Inside an air valve, something must steer the poppet's stem, carry its spring, end its stroke and let the air through. That is this part.

Use the plane on which the spring stands as datum, with the poppet above. The housing's bore is 35 mm, from 0.2 mm above the datum downward. A circlip's front face lies 3 mm below the datum. The spring is 15 mm inside and 19 mm outside, 88 N at most. The stem is 7.94 mm and ends 3 mm above the datum when the valve is shut. A 14 mm boss on the poppet has its underside at 23.5 mm when shut and must stop after 8 mm. The opposite valve can then press on it with about 500 N.

Air at 7 bar must pass through as freely as through 177 mm². No lubrication, 500,000 strokes. 600 a year.

An unlubricated stainless stem runs well in brass, and C360 turns and mills quickly. A disc, 34.92 x 3 mm, fills the space above the circlip. From it rises a 14 mm hub with an 8 mm reamed bore.

The hub is 15.5 mm tall, which is where the boss must stop: 23.5 - 8. It also fits inside the spring and centres it. When shut, the stem reaches 12.5 mm into the hub; from 6 mm of stroke on, disc and hub together guide it over 18.5 mm.

Three curved windows, each 6 mm wide over 70° plus round ends, pass about 358 mm², twice the need. They start at 9.4 mm radius, so the spring still has a land to stand on.

The price is three webs about 4.5 mm wide. With 500 N on the hub they bend at 75 to 150 MPa, depending on how stiffly the thin rim holds them. This is the part's weakest place, and I would test it.

The model, in FreeCAD:

```python
"""Poppet guide. Spider whose hub guides the stem and ends the stroke. Origin: the face that the spring stands on"""

import math

import FreeCAD as App
import Part
from FreeCAD import Vector

EDGE = 0.5
BURR = 0.3
CHAMBER_L = 31
POPPET_T, HUB_D, BOSS_T = 5.5, 14, 2
STEM_D = 8
STROKE = 8  # until the boss lands on the hub
GUIDE_BORE_D, GUIDE_T, GUIDE_PLAY = 35, 3, 0.08
WINDOW_R, WINDOW_W, WINDOW_ARC = 12.4, 6, 70
HUB_L = CHAMBER_L - POPPET_T - BOSS_T - STROKE


def polar(r, angle):
    """The point at that radius and angle (degrees) in the XY plane."""
    a = math.radians(angle)
    return Vector(r * math.cos(a), r * math.sin(a), 0)


# Half section, turned about Z
guide_r = (GUIDE_BORE_D - GUIDE_PLAY) / 2
hub_r = HUB_D / 2
stem_r = STEM_D / 2
section = [
    Vector(stem_r, 0, -GUIDE_T),
    Vector(guide_r, 0, -GUIDE_T),
    Vector(guide_r, 0, -BURR),
    Vector(guide_r - BURR, 0, 0),
    Vector(hub_r, 0, 0),
    Vector(hub_r, 0, HUB_L - EDGE),
    Vector(hub_r - EDGE, 0, HUB_L),
    Vector(stem_r + EDGE, 0, HUB_L),
    Vector(stem_r, 0, HUB_L - EDGE),
]
profile = Part.Face(Part.makePolygon(section + section[:1]))
guide = profile.revolve(Vector(0, 0, 0), Vector(0, 0, 1), 360)

# Arc-shaped window with round ends
half = WINDOW_ARC / 2
inner, outer = WINDOW_R - WINDOW_W / 2, WINDOW_R + WINDOW_W / 2
end_1 = polar(WINDOW_R, half) + polar(WINDOW_W / 2, half + 90)
end_2 = polar(WINDOW_R, -half) + polar(WINDOW_W / 2, -half - 90)
slot = Part.Wire([
    Part.Arc(polar(outer, -half), polar(outer, 0), polar(outer, half)).toShape(),
    Part.Arc(polar(outer, half), end_1, polar(inner, half)).toShape(),
    Part.Arc(polar(inner, half), polar(inner, 0), polar(inner, -half)).toShape(),
    Part.Arc(polar(inner, -half), end_2, polar(outer, -half)).toShape(),
])
window = Part.Face(slot).extrude(Vector(0, 0, -GUIDE_T))
for i in range(3):
    guide = guide.cut(window.rotated(Vector(0, 0, 0), Vector(0, 0, 1), i * 120))

result = guide
Part.show(result)
```
